- Lid of a robot's oil-filled gear case; it carries three servo motors on its outside.
- Datum: the joint face with the case, origin on the middle motor's axis, y across, z up.
- Motors at y −140, 0 and 140: pilot 95 mm, 3.5 mm high; four M8 screws on a 115 mm circle; up to 8.4 kg each. Their flange faces may lie up to 25 mm from the joint face.
- Pinions 92 mm across go in and out with the outer motors.
- On the middle axis a gear's 40 mm journal runs in a ball bearing, 40 × 52 × 7 mm, flush with the joint face. This gear meshes with the pinion at y 140. The pinion at y −140 meshes with a second gear on the middle axis, which runs in the case and holds the first gear's far end in a bearing. A shaft seal, 40 × 52 × 7 mm, keeps oil from the middle motor.
- Case outline: radius 112 round the middle, 68 round the outer axes. Twelve M5 threads: six on radius 106.5 round the middle, at 45, 75, 105, 135, 235 and 305° from y toward z, and three on radius 60 round each outer axis, above, below and on the outside. Two 6 mm dowels, at y ±195.6, z 22.5.
- Gear centres must hold at 140 mm. 300 a year.

The second gear runs in the case and carries the far end of the first, so both gear centre distances depend on the plate's dowels as well as its bores. These holes matter more than its strength. It is milled from 6061 aluminium plate: light, stiff enough, and free of casting tools for a flat piece.

The middle axis gives the thickness. The motor's pilot takes 4 mm, the seal 7, a shoulder 2 and the bearing 7, together 20 mm. The shoulder's 48.5 mm hole lets the journal pass.

The outer pilots are bored right through at 95 mm, so a pinion comes out with its motor. The motors' M8 threads go through the full 20 mm. Eight of them open into the oil, so the screws are set with thread locker, which seals them. The twelve M5 heads are sunk from the motor side, below the motors' flange face.

One dowel enters a round hole and the other a slot along the line between them. The plate is located without strain, even if the case's pin distance varies. The outline follows the case: a disc with two lobes. Flange sealant closes the joint.

The part in CadQuery (millimetres):

```python
"""Motor plate. The origin is on the motors' face, on the middle motor's axis: x runs across (the brief's y), y up (its z),
and z toward the case, whose joint face is at z = 20."""

import math
import cadquery as cq

LEAD_IN = 0.8
TIGHT = 0.012  # the interference of bearing rings, dowels and keys
PIN_PLAY, PIN_SLOT = 0.03, 2  # of a dowel across its slot, and along it
CLEAR = {3: 3.4, 4: 4.5, 5: 5.5, 6: 6.6, 8: 9, 10: 11, 12: 13.5, 16: 17.5}


def polar(r, angle, centre=(0, 0)):
    return centre[0] + r * math.cos(math.radians(angle)), centre[1] + r * math.sin(math.radians(angle))


def ring_of(r, count, start=0, centre=(0, 0)):
    return [polar(r, start + 360 * k / count, centre) for k in range(count)]


def round_body(points):
    """A round body about z from its half section, (r, height)."""
    return cq.Workplane("XZ").polyline(points).close().revolve(360, (0, 0), (0, 1))


MOTOR_PILOT, MOTOR_CIRCLE, MOTOR_SCREW = 95, 115, 8
MOTOR_PILOT_H = 3.5
SEAL_OUTER, SEAL_HIGH = 52, 7
BEARING_OUTER, BEARING_HIGH = 52, 7
SHAFT_WAY = 48.5

PLATE_T = 20
MODULE_4, PINION_4_TEETH, GEAR_4_TEETH = 2, 44, 96
MOTOR_SPAN = MODULE_4 * (PINION_4_TEETH + GEAR_4_TEETH) / 2
CASE_R, LOBE_R, CASE_WALL = 112, 68, 11  # the gear case under the wrist motors
WRIST_MOTOR_SPOTS = [(-MOTOR_SPAN, 0), (MOTOR_SPAN, 0), (0, 0)]  # the two outer motors, then the middle one
PLATE_SPOTS = [*[polar(CASE_R - CASE_WALL / 2, a) for a in (45, 75, 105, 135, 235, 305)],
               *[polar(LOBE_R - 8, 90 + s * (90 + a), (s * MOTOR_SPAN, 0)) for s in (-1, 1) for a in (90, 180, 270)]]
PLATE_PINS = [polar(LOBE_R - 8, 90 + s * 292, (s * MOTOR_SPAN, 0)) for s in (-1, 1)]
MOTOR_TAP_SPOTS = [p for centre in WRIST_MOTOR_SPOTS for p in ring_of(MOTOR_CIRCLE / 2, 4, 45, centre)]

# The gear case's outline: a lobe for each pinion beside the large gears
plate = cq.Workplane("XY").circle(CASE_R).extrude(PLATE_T)
for spot in WRIST_MOTOR_SPOTS[:2]:
    plate = plate.union(cq.Workplane("XY").center(*spot).circle(LOBE_R).extrude(PLATE_T))
plate = plate.edges("|Z").filter(lambda e: abs(e.Center().y) > 1).fillet(14)

# The outer motors' pilots go through, with a lead-in on the motors' face
pilot_r = MOTOR_PILOT / 2
outer_bore = round_body([(0, 0), (pilot_r + LEAD_IN, 0), (pilot_r, LEAD_IN), (pilot_r, PLATE_T), (0, PLATE_T)])
for x, y in WRIST_MOTOR_SPOTS[:2]:
    plate = plate.cut(outer_bore.translate((x, y, 0)))

# The middle bore: motor pilot, shaft seal, shaft way and bearing
pilot_z = MOTOR_PILOT_H + 0.5
seal_r, seal_z = SEAL_OUTER / 2, pilot_z + SEAL_HIGH
bearing_r, bearing_z = (BEARING_OUTER - TIGHT) / 2, PLATE_T - BEARING_HIGH
middle_bore = round_body([
    (0, 0),
    (pilot_r + LEAD_IN, 0),
    (pilot_r, LEAD_IN),
    (pilot_r, pilot_z),
    (seal_r + LEAD_IN, pilot_z),
    (seal_r, pilot_z + LEAD_IN),
    (seal_r, seal_z),
    (SHAFT_WAY / 2, seal_z),
    (SHAFT_WAY / 2, bearing_z),
    (bearing_r, bearing_z),
    (bearing_r, PLATE_T - LEAD_IN),
    (bearing_r + LEAD_IN, PLATE_T),
    (0, PLATE_T),
])
plate = plate.cut(middle_bore)

# Screws, counterbored from the motors' face, and the motors' taps
motor_face = cq.Workplane("XY")
plate = (
    plate
    .copyWorkplane(motor_face).pushPoints(PLATE_SPOTS).circle(CLEAR[5] / 2).cutBlind(PLATE_T)
    .copyWorkplane(motor_face).pushPoints(PLATE_SPOTS).circle(9.5 / 2).cutBlind(6)
    .copyWorkplane(motor_face).pushPoints(MOTOR_TAP_SPOTS).circle(MOTOR_SCREW / 2).cutBlind(PLATE_T)
)

# Dowels in the joint face: one locates, the other only clocks, free along the line between them
joint_face = cq.Workplane("XY", origin=(0, 0, PLATE_T))
plate = (
    plate
    .copyWorkplane(joint_face).pushPoints(PLATE_PINS[:1]).circle((6 + PIN_PLAY) / 2).cutBlind(-10)
    .copyWorkplane(joint_face).pushPoints(PLATE_PINS[1:]).slot2D(PIN_SLOT + 6 + PIN_PLAY, 6 + PIN_PLAY).cutBlind(-10)
)

result = plate
```
